- Seals the round rear cover of a motor to its end casting, against hosed water (IP65), at up to 100 °C.
- Datum: the shaft axis.
- Casting: flat face with an opening of radius 73.5. Three bosses of radius 8 reach into the opening, centred at radius 72.5, at 30, 150 and 270 degrees.
- Cover: outer radius 78.25. An M5 screw passes at the centre of each boss, through a collar of radius 4.5 that bears on the casting and holds a 1 mm gap everywhere else.
- The screw holes in the cover are not sealed.
- Only these three screws press the cover down, and it comes off for service.
- 3,000 a year.

Water can run down the screws, so the seal has to pass inside them. The ring is 4.75 wide round the rim. At each screw it loops inward over the boss, and the notch for the collar is open to the outside. The loop is still 3.25 wide at its narrowest.

With three screws 120 degrees apart, a hard gasket would lift the cover between them. I use silicone sponge, 1.5 thick, which closes to the 1 mm gap under a light load. The collars, not the gasket, then set the squeeze at a third.

A steel-rule die cuts it from sheet in one stroke. Inner corners at the bosses have a 1 mm radius, so that the sponge doesn't tear there.

The model, in CadQuery:

```python
"""Cover gasket. It loops inside each screw, so that no screw passes the seal."""

import cadquery as cq

GASKET_T = 1.5
CHAMBER_R = 73.5
COVER_R = 156.5 / 2
COVER_SCREW_R, COVER_SCREW_ANGLES = 72.5, (30, 150, 270)
BELL_BOSS_R = 8
COLLAR_R = 4.5

bosses = (
    cq.Workplane("XY")
    .polarArray(COVER_SCREW_R, COVER_SCREW_ANGLES[0], 360, len(COVER_SCREW_ANGLES))
    .circle(BELL_BOSS_R)
    .extrude(GASKET_T)
)
opening = (
    cq.Workplane("XY")
    .circle(CHAMBER_R)
    .extrude(GASKET_T)
    .cut(bosses)
    .edges("|Z")
    .filter(lambda e: e.Center().x < CHAMBER_R - 1)  # not the seam of the chamber circle
    .fillet(1)
)
slots = (
    cq.Workplane("XY")
    .polarArray(COVER_SCREW_R + COLLAR_R, COVER_SCREW_ANGLES[0], 360, len(COVER_SCREW_ANGLES))
    .slot2D(4 * COLLAR_R + 0.5, 2 * COLLAR_R + 0.5)
    .extrude(GASKET_T)
)
gasket = cq.Workplane("XY").circle(COVER_R).extrude(GASKET_T).cut(opening).cut(slots)

result = gasket
```
